This cross member ties the two side walls of an underwater vehicle together, low in the stern, and carries the tether's socket and the trim weights. We build 60 a year.

Datum: x forward from the stern, y to port from the centre line, z up from the walls' lower edge, in mm. The walls' inner faces are at y ±171, with 4.2 mm screws at x 52, 74.5, 97 and 119.5, all at z 13. The socket's bracket, 64 wide, stands against an aft-facing edge at x 85, with 3.5 mm screws at y ±8 and ±24, z 13. The crew's hand on the plug loads it with up to 100 N at z 65, forward or aft. Up to 0.9 kg of weights sits on top, on two M5 bolts at x 100 and 120, y 144. Two cable clips are screwed down at x 130, y -58 and -92. Stay between z 0 and z 40; the thrusters begin just above. It is always wet.

With every edge screw at z 13, a 12 mm sheet from z 7 to 19 puts them all in mid-thickness and keeps the plate off the ground. PP takes tapping screws directly and doesn't corrode. Unplugging pries at each bracket screw with some 100 × 55/(4 × 3) = 460 N, to be tested. The sheet is routed, then drilled in its ends in a jig.

The plate is 342 mm wide and ends at x 152. Its wings reach aft to x 37, which leaves 15 mm of material behind the first wall screw. Between them the edge is set back to x 85, where the bracket needs its face.

Pilot holes are 3.2 mm for the walls and 2.7 mm for bracket and clips; those in the edges are 16 mm deep. A window of 37 x 148 mm opens the middle; it starts 2 mm beyond the bracket's holes. The long outer edges are rounded to 3 mm.

CAD program (FreeCAD, mm):

```python
"""Foot plate. z counts from its underside, which lies 7 mm above the walls' lower edge."""

import FreeCAD as App
import Part
from FreeCAD import Vector

SHEET = 12
EDGE = 3
PILOT = 3.2
PILOT_DEPTH = 16
SMALL_PILOT = 2.7
INSIDE = 171
ROW_PITCH = 22.5
ROW_COUNT = 15
LOW_ROW = [(52 + k * ROW_PITCH, 13) for k in range(ROW_COUNT)]
FOOT_X = 37
FOOT_NOTCH = 85
FOOT_END = 152
FOOT_WING, FOOT_THROAT = 136, 100
FOOT_WINDOW = ((103, 140), (-48, 100))
SOCKET_SCREWS = (-24, -8, 8, 24)
WEIGHT_AT = (110, 144)
WEIGHT_BOLTS = 20
FOOT_CLIPS = [(130, -58), (130, -92)]


def drill(at, along, d, depth):
    return Part.makeCylinder(d / 2, depth, Vector(*at), Vector(*along))


def round_off(solid, radius, x, y):
    middle = Vector(x, y, SHEET / 2)
    return solid.makeFillet(radius, [e for e in solid.Edges if e.CenterOfMass.distanceToPoint(middle) < 0.01])


def outline(*corners):
    """A sheet through (x, y) corners; a third value rounds the corner."""
    points = [Vector(c[0], c[1], 0) for c in corners]
    solid = Part.Face(Part.makePolygon(points + points[:1])).extrude(Vector(0, 0, SHEET))
    for x, y, r in (c for c in corners if len(c) > 2):
        solid = round_off(solid, r, x, y)
    return solid


def rims(part):
    """The edges of the top and bottom faces."""
    return [e for e in part.Edges if abs(e.CenterOfMass.z - SHEET / 2) > SHEET / 2 - 0.01]


def through(d, points):
    return [Part.makeCylinder(d / 2, SHEET, Vector(x, y, 0)) for x, y in points]


WEIGHT_HOLES = [(WEIGHT_AT[0] + side * WEIGHT_BOLTS / 2, WEIGHT_AT[1]) for side in (1, -1)]

half = [(FOOT_END, INSIDE), (FOOT_X, INSIDE), (FOOT_X, FOOT_WING, 10), (FOOT_NOTCH, FOOT_THROAT, 10)]
foot = outline(*half, *[(x, -y, *r) for x, y, *r in half[::-1]])
foot = foot.makeFillet(EDGE, [e for e in rims(foot) if abs(e.CenterOfMass.y) < INSIDE - 1])

(aft, fore), (right, left) = FOOT_WINDOW
cuts = [outline((aft, right, 10), (fore, right, 10), (fore, left, 10), (aft, left, 10))]
cuts += through(5.5, WEIGHT_HOLES)
cuts += through(SMALL_PILOT, FOOT_CLIPS)
for side in (1, -1):
    for x, _ in LOW_ROW[:4]:
        cuts.append(drill((x, side * INSIDE, SHEET / 2), (0, -side, 0), PILOT, PILOT_DEPTH))
for y in SOCKET_SCREWS:
    cuts.append(drill((FOOT_NOTCH, y, SHEET / 2), (1, 0, 0), SMALL_PILOT, PILOT_DEPTH))

result = foot.cut(cuts)
Part.show(result)
```
